- Goes between the crank arm of a hand winch and the nut that holds it. It takes the rub of the nut, which is undone at every change of speed, and covers the nut's corners on both long sides of the arm.
- Datum: the shaft's shoulder. The M12 shaft end stands 22 mm out from it, with flats 8.9 mm apart.
- The arm takes the first 5 mm. It is 24 mm wide and flat to 17 mm from the shaft's axis, then bends outward. The other way it ends 14 mm from the axis.
- The lock nut is 18 mm across flats and 14.4 mm high, and all of it should be on the shaft. Its hexagon is 10.8 mm high.
- A socket of up to 25 mm outside must go on.
- 50,000 a year, outdoors.

The thickness comes first. Arm and nut use 19.4 of the 22 mm, so 2.6 mm is left, and I take 2.5 mm strip.

The hole has the shaft's two flats, 9.1 mm apart. The seat can't turn with the nut, and the rubbing stays off the arm's plating.

For the corners I bend up the two long sides into a channel. It is 32 mm wide outside and 27 inside, so a 25 mm socket still fits. At 12 mm overall the sides cover most of the hexagon's height. The length is 31 mm, or 15.5 mm each way from the shaft. On the side of the bend that stays on the flat of the arm. On the other side it stands 1.5 mm past the arm's end, where the nut doesn't bear.

Nothing here is highly loaded, so it is soft DC01 steel, stamped and bent in one die and zinc plated. The upper corners are rounded to 2 mm for the hand.

The part in FreeCAD (millimetres):

```python
"""Crank seat.

Z = 0 is the arm's outer face, 5 mm out from the shaft's shoulder; Z points outward, to the nut, and X runs along the arm.
"""

import FreeCAD as App
import Part
from FreeCAD import Vector

PLAY = 0.1
STUB_D = 12
STUB_AF = 9
CRANK_HOLE = (STUB_D + 2 * PLAY, STUB_AF + PLAY)
CHANNEL_L, CHANNEL_W, CHANNEL_H, CHANNEL_T, CHANNEL_R, CHANNEL_CORNER = 31, 32, 12, 2.5, 1.5, 2


def double_d(d, af, height):
    flats = Part.makeBox(2 * d, af, height, Vector(-d, -af / 2, 0))
    return Part.makeCylinder(d / 2, height).common(flats)


def trough(length, width, height, z, r):
    """A box along X, standing at z, with its two long bottom edges rounded."""
    box = Part.makeBox(length, width, height, Vector(-length / 2, -width / 2, z))
    edges = [
        e for e in box.Edges
        if e.BoundBox.ZMax < z + 0.01 and e.BoundBox.YLength < 0.01
    ]
    return box.makeFillet(r, edges)


def channel(length, width, height, t, r):
    """A U channel along X, standing on the origin."""
    outside = trough(length, width, height, 0, r + t)
    inside = trough(length, width - 2 * t, height, t, r)
    return outside.cut(inside)


seat = channel(CHANNEL_L, CHANNEL_W, CHANNEL_H, CHANNEL_T, CHANNEL_R)
corners = [
    e for e in seat.Edges
    if e.BoundBox.ZMin > CHANNEL_H - 0.01 and e.BoundBox.XLength < 0.01
]
seat = seat.makeFillet(CHANNEL_CORNER, corners)
seat = seat.cut(double_d(*CRANK_HOLE, CHANNEL_T))

result = seat
Part.show(result)
```
